An operator in wet gloves opens this cap for every refill of a spraying drone's 16 L tank. It screws on to a moulded neck of 108 mm diameter with a buttress thread of 5 mm pitch, which ends 22 mm below the rim; the neck stands free for 35 mm below its rim, and its mouth is 88 mm wide. A foam gasket, 3 mm thick and squeezed to 2 mm, lies between rim and cap. A bought air valve snaps into a 6 mm hole through 3 mm of material, so that a pump can draw 5 L/min without sucking the tank flat. The cap must hold tight with 3 N·m of hand torque, and resist pesticides and sun. Annual number: 500.

Pesticides settle the material: polypropylene resists them and is cheap to mould. Sun makes plain polypropylene brittle, so the cap needs a UV-stabilised grade with carbon black. The thread is formed by a core that unscrews.

The inside measures 109.7 mm at the thread's roots, 1.7 mm more than the neck, because both threads are moulded and the neck's size strays. The skirt is 31 mm deep below the gasket's face. It covers the whole thread and stays clear of the tank. Top and skirt are both about 3 mm thick, which limits warping of the sealing face.

For wet gloves, eight raised pads surround the skirt, and four ribs stand out to a radius of 61 mm and rise 4 mm above the top. On two opposite ribs, 3 N·m takes 3 / (2 x 0.061) = 25 N each.

The skirt is widest 16 mm below the gasket's face. The mould parts there: pads and ribs end at that height and draw freely upward, and the plain skirt below it draws downward. The air valve's hole is in the centre of the top.

The part in FreeCAD (millimetres):

```python
"""Tank cap. z = 0 is the face that the gasket lies on."""

import math
import FreeCAD as App
import Part
from FreeCAD import Vector

NECK_D = 108
CAP_D = 116
CAP_H = 34
CAP_WALL = 3
CAP_GRIPS = 8
VENT_D = 6
THREAD_PLAY = 1.7
CAP_BORE = NECK_D + THREAD_PLAY
Z = Vector(0, 0, 1)


def tan(angle):
    return math.tan(math.radians(angle))


def polygon(points):
    return Part.makePolygon(points + points[:1])


def turned(*profile):
    """(radius, z) points about the z axis, with the seam at 45 degrees, inside a rib."""
    face = Part.Face(polygon([Vector(r, 0, z) for r, z in profile]))
    return face.revolve(Vector(0, 0, 0), Z, 360).rotated(Vector(0, 0, 0), Z, 45)


def inset(outline, by):
    """An anticlockwise outline moved inward."""
    points, out = [Vector(x, y, 0) for x, y in outline], []
    for a, b, c in zip(points[-1:] + points, points, points[1:] + points[:1]):
        m, n = Z.cross((b - a).normalize()), Z.cross((c - b).normalize())
        out.append(b + (m + n) * (by / (1 + m.dot(n))))
    return out


def drafted(outline, z0, z1, draft):
    """A prism on an anticlockwise outline, which narrows from z0 to z1."""
    ends = [(z0, 0), (z1, abs(z1 - z0) * tan(draft))]
    return Part.makeLoft([polygon([p + Z * z for p in inset(outline, by)]) for z, by in ends], True, True)


def oblong(x0, x1, y0, y1):
    return [(x0, y0), (x1, y0), (x1, y1), (x0, y1)]


def around(count, shape, start=0):
    return [shape.rotated(Vector(0, 0, 0), Z, start + 360 * k / count) for k in range(count)]


r, low = CAP_D / 2, CAP_WALL - CAP_H
cap = turned((0, CAP_WALL), (r - 2, CAP_WALL), (r - 0.4, CAP_WALL - 1.5), (r + 0.3, -16), (r - 0.1, low), (CAP_BORE / 2 + 0.3, low), (CAP_BORE / 2, 0), (0, 0))
band = turned((r - 1.5, 1), (r + 1.2, 1), (r + 1.6, -16), (r - 1.5, -16))
grips = [band.common(grip) for grip in around(CAP_GRIPS, drafted(oblong(50, 65, -13, 13), -17, 2, 1))]
cap = cap.fuse(grips).removeSplitter()
ribs = around(4, drafted(oblong(r - 2.5, r + 3.4, -1.8, 1.8), -16, CAP_WALL + 4, 1), 45)
cap = cap.fuse(ribs).removeSplitter()
cap = cap.cut(Part.makeCylinder(VENT_D / 2, CAP_WALL + 2, Vector(0, 0, -1)))

result = cap.removeSplitter()
Part.show(result)
```
